An encoder's shaft is fixed rigidly in the end of a motor shaft. Something has to stop its body from turning with it, without forcing its small bearings.

- Encoder body: two feet with M3 threads, on a 36 mm circle, at 0 and 180°.
- Fixed shield: two M3 threads on a 59 mm circle, at 90 and 270°. They sit in a flat ring round a 52 mm bore. The feet stand over this bore, less than 0.5 mm clear of the plane of the ring; the bore has room for the heads of their screws and for the body's movement.
- The encoder's 14 mm shaft passes through the middle.
- The body must be free to move up to 0.5 mm along the shaft as the motor warms, and slightly sideways with run-out. It must be stiff in rotation, since any turn is an angle error.
- Load: only the drag of the encoder's bearings.
- Room: a 70 mm round space, up to 120 °C, dry.
- Quantity 2,000 a year.

Stiff in rotation and soft in the other directions points to thin flat bars, so this is a laser-cut sheet of hard 301 spring steel, 0.38 mm thick. It needs no bends and lies flat in the gap.

Four bars 0.8 mm wide form a frame of 36 x 32 mm. Two opposite bars carry the encoder's feet at their middles; the other two carry tabs that reach out to the shield's screws. Each pair bends across its own length, so the body can shift in both sideways directions. All four bend along the shaft to follow its growth.

Turning the body would have to stretch the bars, which is far stiffer. Diagonal braces 3 mm wide, joined by a ring round the shaft, hold the frame square; without them it would fold into a parallelogram. The ring's 16 mm hole clears the encoder's shaft by 1 mm all round.

Corners where the bars meet pads and tabs are rounded to 0.4 mm. Overall length is 66 mm.

The part in build123d (millimetres):

```python
"""Torque support. A braced frame of four thin bars: two hang on the rear shield, two carry the encoder. Each pair bends across itself and along the shaft; turning would have to stretch them."""

import math
from build123d import *

CLEARANCE = {3: 3.4, 4: 4.5, 5: 5.5, 8: 9}
SUPPORT_T, SUPPORT_PCD, ENCODER_PCD = 0.38, 59, 36
FLEXURE_Y, FLEXURE_W, BRACE_W, SUPPORT_HUB_R, SUPPORT_TAB_W = 16, 0.8, 3, (8, 12), 8

x, y = ENCODER_PCD / 2, FLEXURE_Y
with BuildPart() as support:
    with BuildSketch() as blank:
        Rectangle(2 * x + FLEXURE_W, 2 * y + FLEXURE_W)
        Rectangle(2 * x - FLEXURE_W, 2 * y - FLEXURE_W, mode=Mode.SUBTRACT)
        for side in (1, -1):
            Rectangle(2 * math.hypot(x, y) + FLEXURE_W, BRACE_W, rotation=side * math.degrees(math.atan2(y, x)))
        RectangleRounded(2 * x + FLEXURE_W, 2 * y + FLEXURE_W, 1, mode=Mode.INTERSECT)
        Circle(SUPPORT_HUB_R[1])
        Circle(SUPPORT_HUB_R[0], mode=Mode.SUBTRACT)
        with PolarLocations(x, 2):
            Circle(3.5)
        with PolarLocations(y - 2, 2, 90):
            RectangleRounded(SUPPORT_PCD / 2 - y + 5.5, SUPPORT_TAB_W, 1, align=(Align.MIN, Align.CENTER))
        fillet([v for v in blank.vertices() if (abs(abs(v.X) - x) < FLEXURE_W and 2 < abs(v.Y) < y - 1.5) or (abs(abs(v.Y) - y) < FLEXURE_W and abs(v.X) < x - 1.5)], 0.4)
        with PolarLocations(ENCODER_PCD / 2, 2):
            Circle(CLEARANCE[3] / 2, mode=Mode.SUBTRACT)
        with PolarLocations(SUPPORT_PCD / 2, 2, 90):
            Circle(CLEARANCE[3] / 2, mode=Mode.SUBTRACT)
    extrude(amount=SUPPORT_T)

result = support.part
```
